Part: a chordwise member in the bonded centre section of a UAV's wing, one on each side, 350 mm from the middle. It keeps the two skins apart and ties them to the spar.

Positions from the trailing edge (y forward) and belly (z up):
- Skins: belly inside at z = −1; back inside at z = −49 at its deepest, rising to about −6 at y = 48. A spruce strip fills the leading edge ahead of y = 357.
- Spar tube: 18 mm, at y = 176, z = −19. It brings in the outer panel's lift, 62 N at 4 g.
- Spanwise web: 3 mm thick, y = 191 to 194, slotted from the belly down to z = −20.
- On one side only, two 3 mm floors end here with tongues: y = 255 to 285 with its top at z = −33, and y = 114 to 132 with its top at z = −15.
- Cable bundles pass near y = 225 and y = 268, above z = −27.

Need: 200 a year. Damp air inside.

A flat profile with many openings suits laser-cut plywood: 3 mm thick, varnished except on the glue faces, and with no tool to pay for.

The rib runs from y = 48 to 357, is 48 mm high at the hump, and leaves 0.05 mm for glue at the back. The tube's hole is 18.1 mm, a sliding fit that glue can fill. For the web I cut a 3.2 mm slot from the back edge up to z = −20, so the two halve into each other; nearly 6 mm of wood stays between slot and tube.

The floors' tongues get mortises with 0.2 mm of play. Both ribs have them although only one side needs them, so one outline, turned over, serves left and right. Two 20 mm holes pass the cables, and a 16 mm hole near the nose saves weight.

The part in CadQuery (millimetres):

```python
"""Outer rib."""

import math
import cadquery as cq

SKIN = 1.0
TAIL = 2.1  # thickness of the trailing edge, with its bond line
CREST = 0.3  # place of the deepest point, as a share of the chord
REFLEX = 3  # the back runs out level with the belly, so that the wing trims without a tail
GLUE = 0.05  # bond line round ribs and webs
PLY = 3
STRIP_DEPTH = 5
STRIP_GLUE = 0.15
JOINT_X = 409
AXIS_Z = -11  # the leading edge and the propeller shaft lie this far under the belly
ROOT_ROW = (30, 497, 0, -AXIS_Z, 70, 72)
JOINT_ROW = (JOINT_X, 340, 0, -AXIS_Z, 42, 46)
BELLY, BACK = 1, -1
TUBE_Y = 176
TUBE_Z = -19
TUBE_D = 18
WEB_Y = 191
SLOT_PLAY = 0.2
HALVING_Z = -20  # ribs and webs are slotted to this height
OUTER_RIB_X = 350
PLUG_Y = 225
PLUG_Z = -18
DECK_Z = -33
TRAY_FLOOR_Z = -15
DECK_TAB = (255, 285)
TRAY_TAB = (114, 132)


def on_section(row, side, t):
    """A point (y, z) of the section, from the nose (t = 0) to the end of the curved part."""
    _, front, rear, nose, run, depth = row
    if side == BELLY:
        return front - run * t * t, -nose + nose * t * math.sqrt((2 - t * t) * (1 + (1 - t * t) ** 2))
    chord = front - rear
    if t < 0.4:
        turn = t / 0.4 * math.pi / 2
        return front - CREST * chord * (1 - math.cos(turn)), -nose - (depth - nose) * math.sin(turn)
    v = (t - 0.4) / 0.6
    return front - chord * (CREST + (1 - CREST) * v), -TAIL - (depth - TAIL) * (1 - REFLEX * v * v + (REFLEX - 1) * v**3)


def contour(row, side, wall, steps):
    """Belly or back of one row, from the nose to the trailing edge, lying a wall inside the surface."""
    points = []
    for k in range(steps + 1):
        (y, z), (y0, z0), (y1, z1) = (on_section(row, side, k / steps + e) for e in (0, -1e-4, 1e-4))
        inward = side * wall / math.hypot(y1 - y0, z1 - z0)
        points.append((y - (z1 - z0) * inward, z + (y1 - y0) * inward))
    if side == BELLY:
        points.append((row[2], -wall))
    return points


def contour_at(x, side, steps=20):
    """The same anywhere along the span; the surface is ruled from row to row."""
    a, b = ROOT_ROW, JOINT_ROW
    f = (x - a[0]) / (b[0] - a[0])
    return [(p[0] + f * (q[0] - p[0]), p[1] + f * (q[1] - p[1])) for p, q in zip(contour(a, side, SKIN, steps), contour(b, side, SKIN, steps))]


def height(x, y, side):
    """z of the belly or the back, on its inside."""
    points = contour_at(x, side, 200)[::-1]
    k = min(max(sum(p[0] <= y for p in points), 1), len(points) - 1)
    (y0, z0), (y1, z1) = points[k - 1], points[k]
    return z0 + (z1 - z0) * (y - y0) / (y1 - y0)


def middle(x, y):
    return (height(x, y, BELLY) + height(x, y, BACK)) / 2


def spaced(a, b, steps=14):
    return [a + (b - a) * k / steps for k in range(steps + 1)]


def rib_outline(x, thick, rear, short=STRIP_DEPTH + STRIP_GLUE):
    """Between the skins at x, from y = rear to short of the leading edge; its own x is the aircraft's y."""
    faces = (x, x + thick)
    front = min(nose_y(u) for u in faces) - short
    flat = min(contour_at(u, BELLY)[-2][0] for u in faces)

    def top(y):
        return y, min(height(u, y, BELLY) for u in faces)

    def bottom(y):
        return y, max(height(u, y, BACK) for u in faces) + GLUE

    # straight where the skin is straight, a spline where it curves
    return (
        cq.Workplane("XY")
        .moveTo(*bottom(rear))
        .spline([bottom(y) for y in spaced(rear, flat)[1:]], includeCurrent=True)
        .spline([bottom(y) for y in spaced(flat, front)[1:]], includeCurrent=True)
        .lineTo(*top(front))
        .spline([top(y) for y in spaced(front, flat)[1:]], includeCurrent=True)
        .lineTo(*top(rear))
        .close()
    )


def nose_y(x):
    """Of the inside of the skins."""
    return contour_at(x, BELLY)[0][0]


def window(x0, x1, y0, y1):
    return cq.Workplane("XY", origin=(x0, y0, 0)).box(x1 - x0, y1 - y0, PLY, centered=False)


def mortise(x0, x1, y0, y1):
    return window(x0 - SLOT_PLAY / 2, x1 + SLOT_PLAY / 2, y0 - SLOT_PLAY / 2, y1 + SLOT_PLAY / 2)


def holes(d, places):
    return cq.Workplane("XY").pushPoints(places).circle(d / 2).extrude(PLY)


def halving(u, thick):
    """Slot for a crossing web, open toward the back."""
    return window(u - SLOT_PLAY / 2, u + thick + SLOT_PLAY / 2, -90, HALVING_Z)


result = (
    rib_outline(OUTER_RIB_X, PLY, 48)
    .extrude(PLY)
    .cut(holes(TUBE_D + 0.1, [(TUBE_Y, TUBE_Z)]))
    .cut(halving(WEB_Y, PLY))
    .cut(mortise(*DECK_TAB, DECK_Z - PLY, DECK_Z))
    .cut(mortise(*TRAY_TAB, TRAY_FLOOR_Z - PLY, TRAY_FLOOR_Z))
    .cut(holes(20, [(PLUG_Y, PLUG_Z), (268, -16)]))
    .cut(holes(16, [(330, round(middle(OUTER_RIB_X, 330)))]))
)
```
